The control console of a floor grinder needs a base that also ties the two handle bars together. Take x from the middle and y from the handle's hinge, negative to the rear.

The console's floor starts at y = -76, 62 mm to each side, and widens to 186 at y = -380. Four M5 screws hold it from below, at x ±85, y -150 and x ±100, y -352. Two M20 cable glands go through at (0, -235) and (62, -290).

Underneath, two upright hinge plates lie at x = ±30.5 to ±38.5 and reach back to y = -200. The 34 mm bars run beside them at x = ±55.5 as far as y = -190, then spread to x = ±165 at y = -420. A hose bracket joins the left edge at x = -188, between y = -335 and -380. Each bar may be loaded with 900 N at its grip. Build 120 a year.

A flat plate does both jobs: it seats the console and holds the bars at their spread. I laser-cut it from 4 mm S235, which welds well to the hinge plates and the tubes.

The outline follows the console and shows 2 mm on each side of it at the rear. It starts at y = -74 and ends at y = -380. There the bars' outer edges are at about x = 165, inside the plate's 188, so behind the hinge plates each tube can be welded along both sides. The last stretch of each side runs straight, which gives the hose bracket an edge to sit on.

The holes are plain: 5.5 mm for the console's screws and 20.3 mm for the glands. All of them miss the bars, with room for the screw heads and gland bodies below. Powder coating comes after the handle is welded, so the joints are covered too.

CAD program (build123d, mm):

```python
"""Handle deck."""

import math
from build123d import *

SIDES = (1, -1)
CLEAR = {3: 3.4, 4: 4.5, 5: 5.5, 6: 6.6, 8: 9, 10: 11, 12: 13.5}  # ISO 273 medium
GLAND_HOLE = 20.3
DECK_T = 4
HANDLE_DECK = [(58, -74, 10), (122, -130, 30), (188, -335, 30), (188, -380, 6)]
CONSOLE_SCREWS, DECK_GLANDS = [(s * x, y) for s in SIDES for x, y in ((85, -150), (100, -352))], [(0, -235), (62, -290)]


def outline(points):
    """A face through corners (x, y) or (x, y, radius)."""
    spots, runs = [Vector(p[0], p[1]) for p in points], []
    for k, here in enumerate(spots):
        back, on = (spots[k - 1] - here).normalized(), (spots[(k + 1) % len(spots)] - here).normalized()
        r, half = (points[k][2] if len(points[k]) > 2 else 0), math.radians(back.get_angle(on)) / 2
        reach = r / math.tan(half)
        runs.append((here + back * reach, here + (back + on).normalized() * (r / math.sin(half) - r), here + on * reach) if r else (here,))
    arcs = [Edge.make_three_point_arc(*run) for run in runs if len(run) == 3]
    lines = [Edge.make_line(runs[k - 1][-1], run[0]) for k, run in enumerate(runs)]
    face = Face(Wire(arcs + lines))
    return face if face.normal_at().Z > 0 else -face


def rounds(d, z0, z1, spots=((0, 0),), mode=Mode.ADD):
    with Locations(*[(x, y, (z0 + z1) / 2) for x, y in spots]):
        Cylinder(d / 2, abs(z1 - z0), mode=mode)


def holes(d, z0, z1, spots=((0, 0),)):
    rounds(d, z0, z1, spots, Mode.SUBTRACT)


with BuildPart() as deck:
    extrude(outline([*HANDLE_DECK, *[(-x, y, r) for x, y, r in HANDLE_DECK[::-1]]]), -DECK_T)
    holes(CLEAR[5], -DECK_T, 0, CONSOLE_SCREWS)
    holes(GLAND_HOLE, -DECK_T, 0, DECK_GLANDS)

result = deck.part
```
